We need buoyancy in the bow of a small unmanned boat, so that the bow stays up if the hull floods. Two identical pieces stand side by side on the centreline, each giving at least 0.9 litre. That makes 200 a year.

Datum: x is negative forward of the transom, z is up from the boat's base.
- Inside of the bottom: z 95 at x −906, rising to 107 at −960 and 128 at −1015.
- Underside of the deck: z 321.
- Hatch coaming: front face at x −900, hanging down to z 295.
- An antenna's nut, screw bosses and cable need everything above z 292 between x −935 and −1015, and above z 312 from x −931.
- Sides: 75 mm clear each way from the centreline as far forward as x −1000, narrowing to about 58 mm at x −1015, z 288.

The pieces go in through the hatch behind the coaming, after the hull is moulded. They must stay put without piercing the skin. Expect damp, and about 10 N of lift on each when flooded.

The piece has to pass under a coaming at z 295 and then hold itself against a deck at z 321, so it must bend and spring back. Closed-cell foam does both and takes up no water. I rout it from 50 mm plank as one flat profile, and two make a block 100 wide.

The underside follows the rising bottom. At the back it is cut about 4 mm oversize below, and its head at z 324 is 3 mm oversize above. Deck and bottom therefore wedge it, with no glue or screws.

Only a narrow head, 23 mm long at the top, reaches the deck, in the space between the coaming and the antenna's bosses. Forward of it the top drops to z 288, which leaves the nut and cable free. The profile is about 20,700 mm², so each piece gives 1.0 litre.

The model, in FreeCAD:

```python
"""Bow foam. Its head bends under the coaming, and springs up behind it against the deck. The sketch's y is the boat's z."""

import FreeCAD as App
import Part
from FreeCAD import Vector

WALL = 4
FORE_DECK_Z = 325
FOAM_T = 50
FOAM_SQUEEZE = 3
FOAM_R = 8

head = FORE_DECK_Z - WALL + FOAM_SQUEEZE
bend = Vector(-935, 288, 0)
points = [
    Vector(-906, head, 0),
    Vector(-929, head, 0),
    bend,
    Vector(-1015, 288, 0),
    Vector(-1015, 128, 0),
    Vector(-960, 104, 0),
    Vector(-906, 91, 0),
]
foam = Part.Face(Part.makePolygon(points + points[:1])).extrude(Vector(0, 0, FOAM_T))

# the upright edge at the bend is rounded
middle = bend + Vector(0, 0, FOAM_T / 2)
foam = foam.makeFillet(FOAM_R, [e for e in foam.Edges if e.CenterOfMass.distanceToPoint(middle) < 0.01])

result = foam
Part.show(result)
```
